- First intermediate shaft of a gear train: 148 Nm at 473 rpm, either way round.
- Measured in mm from its front end:
  - 0 to 15: taper bearing cone, bore 25, backed by the shaft; the wall that holds this bearing ends at 14
  - 19 to 43: wheel to be driven, 55 teeth, module 2, 15 degree right-hand helix, centre distance 83.9
  - 50 to 78: hub of the driving wheel, 46 mm outside, bore 30, keyway 8 wide, left-hand teeth; pressed on from the rear
  - 78 to 93: second cone, bore 25, against that hub
- Tooth forces: 5.5 kN on the driven side, 2.8 kN on the driving side.
- The two thrusts should oppose each other.
- Half immersed in gear oil.
- Yearly need: 3,000.

Centre distance and mating wheel leave 26 teeth. They are left-handed, to mesh with a right-hand wheel and to set their thrust against that of the pressed wheel.

The tip circle is 57.8 mm, larger than the bearing beside it. A 34 mm collar, 4 mm long, backs the front cone and holds the teeth 5 mm off the wall. At the other end the teeth run on to 50 mm, past the driven wheel, so that their end face is the shoulder for the pressed wheel. No separate spacer is needed.

The whole shaft is one piece of 20MnCr5, turned from 60 mm bar, hobbed and case-hardened, with ground seats.

On the 30 mm seat the key alone would bear about 235 MPa, so a 0.05 mm press fit helps it. The last 9 mm is a pilot, slightly undersize, that lets the key enter before the fit bites. Torsion at the keyseat, counted as a plain 26 mm bar, is only 43 MPa.

The part in build123d (millimetres):

```python
"""Second pinion shaft."""

import math
from collections import namedtuple
from build123d import *

STAGE_1 = (2, 26, 53, 0)
STAGE_2 = (2, 26, 55, 0)
HELIX, PRESSURE_ANGLE = 15, 20
THINNING = 0.05
PRESS = 0.05
SEAT = 0.012
PILOT = 0.03
LIP_RAMP = 20
TAPERS = {"30211": (55, 100, 22.75, 21, 18), "30308": (40, 90, 25.25, 23, 20), "32207": (35, 72, 24.25, 23, 19), "30205": (25, 52, 16.25, 15, 13)}
HUB_KEY = (10, 8, 28, 5, 3.3)
SMALL_KEY = (8, 7, 22, 4, 3.3)
SECOND_CONE_Y = (168, 231)
Wheel = namedtuple("Wheel", "stage hand bore key hub_d hub rim web")
FIRST_WHEEL = Wheel(STAGE_1, -1, 30, SMALL_KEY, 46, (203, SECOND_CONE_Y[1]), (203, 221), 8)
SECOND_WHEEL = Wheel(STAGE_2, 1, 32, HUB_KEY, 50, (164, 198), (172, 196), 10)


def polar(radius, angle):
    return radius * math.cos(math.radians(angle)), radius * math.sin(math.radians(angle))


def pitch_r(module, teeth):
    return module * teeth / 2 / math.cos(math.radians(HELIX))


def tip_d(module, teeth, shift):
    return 2 * (pitch_r(module, teeth) + module * (1 + shift))


def root_d(module, teeth, shift):
    return tip_d(module, teeth, shift) - 4.5 * module


def pinion_d(stage):
    return tip_d(stage[0], stage[1], stage[3])


def cone_end(name, y, way=1):
    return y + way * TAPERS[name][3]


def wheel_key(wheel):
    return wheel.key, wheel.bore, sum(wheel.hub) / 2


def wheel_seat(wheel, end):
    """The press seat, and behind it a pilot on which the key enters its keyway 3 before the fit bites."""
    key, d, middle = wheel_key(wheel)
    return [(d + PRESS, middle + (key[2] - key[0]) / 2 - 3), (d - PILOT, end)]


SECOND_STEPS = (cone_end("30205", SECOND_CONE_Y[0], -1), [(25 + SEAT, SECOND_CONE_Y[0]), (34, SECOND_WHEEL.rim[0]), (pinion_d(STAGE_2), FIRST_WHEEL.hub[0]),
                                                          *wheel_seat(FIRST_WHEEL, SECOND_CONE_Y[1] - 1), (25 + SEAT, cone_end("30205", SECOND_CONE_Y[1]))])


def turned(profile, rounds=()):
    """A body of revolution about z through (r, z) points; rounds are (index, radius)."""
    with BuildPart() as body:
        with BuildSketch(Plane.XZ) as section:
            Polygon(*profile, align=None)
            for index, radius in rounds:
                fillet(section.vertices().sort_by_distance(profile[index])[0], radius)
        revolve(axis=Axis.Z)
    return body.part


def ring(bore, outside, width):
    return turned([(bore / 2, 0), (outside / 2, 0), (outside / 2, width), (bore / 2, width)])


def twist(module, teeth, hand, length):
    return hand * math.degrees(length * math.tan(math.radians(HELIX)) / pitch_r(module, teeth))


def toothed(module, teeth, shift, hand, width):
    """A helical involute gear from z = 0, where a tooth stands on the x axis."""
    pressure = math.tan(math.radians(PRESSURE_ANGLE))
    alpha = math.atan(pressure / math.cos(math.radians(HELIX)))
    base, root, tip = pitch_r(module, teeth) * math.cos(alpha), root_d(module, teeth, shift) / 2, tip_d(module, teeth, shift) / 2
    at_base = (math.pi / 2 + 2 * shift * pressure - THINNING) / teeth + math.tan(alpha) - alpha
    radii = [root + (tip - root) * k / 6 for k in range(7)]
    flank = [(r, math.degrees(at_base - math.tan(a) + a)) for r in radii for a in [math.acos(min(base / r, 1))]]
    with BuildLine() as tooth:
        rising, falling = Spline(*[polar(r, -half) for r, half in flank]), Spline(*[polar(r, half) for r, half in flank[::-1]])
        ThreePointArc(rising @ 1, (tip, 0), falling @ 0)
        Line(falling @ 1, polar(root, 360 / teeth - flank[0][1]))
    section = Face(Wire([edge.rotate(Axis.Z, 360 * k / teeth) for k in range(teeth) for edge in tooth.edges()]))
    return Solid.extrude_linear_with_rotation(section, (0, 0, 0), (0, 0, width), twist(module, teeth, hand, width))


def shaft_profile(shaft, pinion=None, sealed=()):
    """Outline (r, z) of a stepped shaft, chamfered wherever a part is pushed on; a pinion keeps its corners, a seal's track has a ramp."""
    start, steps = shaft
    sizes, profile, z = [0, *[d for d, _ in steps], 0], [], 0
    for k, (d, y) in enumerate(steps):
        most, run = (2, 1 / math.tan(math.radians(LIP_RAMP))) if k in sealed else (k != pinion, 1)
        front, back = [min(max(round(d - sizes[n]), 0) / 5, most) for n in (k, k + 2)]
        profile += [(d / 2 - front, z), (d / 2, z + run * front), (d / 2, y - start - run * back), (d / 2 - back, y - start)]
        z = y - start
    return list(dict.fromkeys([(0, 0), *profile, (0, z)]))


def reliefs(shaft, seats):
    """Undercuts (diameter, from, to) at the shoulders of ground seats; a seat is its step, and the side of its shoulder."""
    start, steps = shaft
    ends = [start, *[y for _, y in steps]]
    return [(round(steps[k][0]) - 0.6, z - 2 * (side > 0), z + 2 * (side < 0)) for k, side in seats for z in [ends[k + (side > 0)] - start]]


SECOND_GROOVES = reliefs(SECOND_STEPS, [(0, 1), (3, -1), (5, -1)])
SECOND_KEYS = [wheel_key(FIRST_WHEEL)]
SECOND_PINION = (2, STAGE_2, -1)


def keyseat(key, d, z):
    """The floor of a keyseat on a shaft's +x side."""
    return Plane((d / 2 - key[3], 0, z), (0, 0, 1), (1, 0, 0))


shaft = SECOND_STEPS
grooves = SECOND_GROOVES
keys = SECOND_KEYS
teeth = SECOND_PINION
sealed = ()

(start, steps), (pinion, stage, hand) = shaft, teeth
with BuildPart() as part:
    add(turned(shaft_profile(shaft, pinion, sealed)))
    for d, front, back in grooves:
        add(Pos(0, 0, front) * ring(d, d + 8, back - front), mode=Mode.SUBTRACT)
    for key, d, y in keys:
        with BuildSketch(keyseat(key, d, y - start)):
            SlotOverall(key[2], key[0])
        extrude(amount=key[1], mode=Mode.SUBTRACT)
    if stage:
        front = steps[pinion - 1][1] if pinion else start
        with Locations((0, 0, front - start)):
            add(ring(root_d(*stage[:2], stage[3]) - 1, 60, steps[pinion][1] - front), mode=Mode.SUBTRACT)
            add(toothed(*stage[:2], stage[3], hand, steps[pinion][1] - front))

result = part.part
```
